- Front plate of a lifting suit's welded back frame: it ties the tubes together and anchors harness, electronics case and back cushion.
- Datum: wearer's midline (x, positive to the wearer's right) and hip axis height (y, positive upward), in mm.
- Behind it: a cross tube, y 309 to 349, and two 20 mm square posts at x = ±72, y 349 to 450, all aluminium 6061. The cross tube's front has 8 mm screwdriver holes at y 316 and 342, from x = ±91.5 outward, which must stay open.
- Shoulder strap anchors: two M3 screws 20 apart, centred on x = ±108, at y 441 with two lower settings 16 mm apart.
- Side strap anchors: x = ±108, y 276 and 296.
- Case screws, M3: (±72, 280) and (±40, 446).
- Clip for the control cable, which comes over the left shoulder: one M3 screw at (-108, 433), from behind.
- A 49 × 28.5 mm brake resistor at (0, 381), to be cooled by this part, with its thermal cut-out beside it. M3 screws: (19.85, 391.7) and (-19.85, 370.3) for the resistor, (30, 381) and (54, 381) for the cut-out.
- Cushion: 140 × 180, centred at y 361.
- Load: about 110 N from each shoulder. Sweat. 100 a year, low mass.

The plate is welded to 6061 tubes, so it is 6061 too; stronger 7075 does not weld well. It is laser-cut from 3.04 mm sheet, which gives every M3 thread six pitches, and anodised after welding.

Metal stays only where something is fixed. Two uprights, 28 mm wide, follow the posts. Their outer edges at x = ±86 clear the first screwdriver holes. Wings out to ±127 carry the strap anchors at top and bottom. The lower wings end at y 311, so they lap the cross tube by 2 mm for the weld and stop 1 mm short of its holes.

Two windows, 116 mm wide, lighten the middle. The 32 mm bar between them takes the resistor, spreads its heat and leads it to the uprights. Slots 13 mm wide open the uprights where the tubes behind already carry the load. Three rows of threads a side give the shoulder straps their height settings.

CAD program (CadQuery, mm):

```python
"""Back frame. The front plate of the welded frame: it carries the straps, the cushion, and the brake resistor with its cut-out."""

import cadquery as cq

hands = (-1, 1)
plate = 3.04
socket_length = 44
upper_mouth = 307
socket_middle = -socket_length / 2
strap_x = 108
frame_low = 268
frame_top = 454
frame_half = 127
rail_width = 28
frame_corner = 6
cross_y = upper_mouth - socket_middle
cross_size = (40, 20)
wing_lap = 2  # the wings for the side straps lap the cross tube, short of its access holes
post_x = 72
post_end = 450
resistor_y = 381
resistor_bar = 32
resistor_bolts = [(19.85, 10.7), (-19.85, -10.7)]
cutout_x = 42
cutout_bolts = [(12, 0), (-12, 0)]
clip_y = 433
clip_reach = 9
top_anchor = 441
low_anchor = 286
anchor_pitch = 20
case_bolts = [(x, y) for a, y in ((post_x, 280), (40, 446)) for x in (a, -a)]
remote_buttons = [(-14, 0), (14, 0)]
remote_centre = 113
remote_gate = (remote_buttons[0][0], 7.3)

anchor_eyes = (anchor_pitch / 2, -anchor_pitch / 2)
post_low, resistor_taps = cross_y + cross_size[0] / 2, [(x, resistor_y + y) for x, y in resistor_bolts]
cable_x = remote_centre + remote_gate[0]  # the control cable's line over the left shoulder
cutout_taps, clip_tap = [(cutout_x + x, resistor_y + y) for x, y in cutout_bolts], (-cable_x - clip_reach, clip_y)
anchor_taps = [(h * strap_x + x, top_anchor - 16 * row) for h in hands for x in anchor_eyes for row in range(3)] + [(h * strap_x, low_anchor + y) for h in hands for y in anchor_eyes]

inner, outer, low_wing, top_wing = post_x - rail_width / 2, post_x + rail_width / 2, cross_y - cross_size[0] / 2 + wing_lap, top_anchor - 40
half = [(frame_half, frame_low), (frame_half, low_wing), (outer, low_wing), (outer, top_wing - 20), (frame_half, top_wing), (frame_half, frame_top)]

part = (
    cq.Workplane("XY")
    .polyline(half + [(-x, y) for x, y in half[::-1]])
    .close()
    .extrude(plate)
    .edges("|Z")
    .fillet(frame_corner)
)

for low, high in ((frame_low + 8, resistor_y - resistor_bar / 2), (resistor_y + resistor_bar / 2, frame_top - 15)):
    window = (
        cq.Workplane("XY", origin=(0, (low + high) / 2, 0))
        .rect(2 * inner, high - low)
        .extrude(plate)
        .edges("|Z")
        .fillet(frame_corner)
    )
    part = part.cut(window)

for y, length in ((cross_y, cross_size[0] - 4), ((post_low + post_end) / 2, post_end - post_low - 10)):
    slots = cq.Workplane("XY").pushPoints([(h * post_x, y) for h in hands]).slot2D(length, 13, 90).extrude(plate)
    part = part.cut(slots)

taps = [*anchor_taps, *case_bolts, *resistor_taps, *cutout_taps, clip_tap]
part = part.cut(cq.Workplane("XY").pushPoints(taps).circle(3 / 2).extrude(plate))

result = part
```
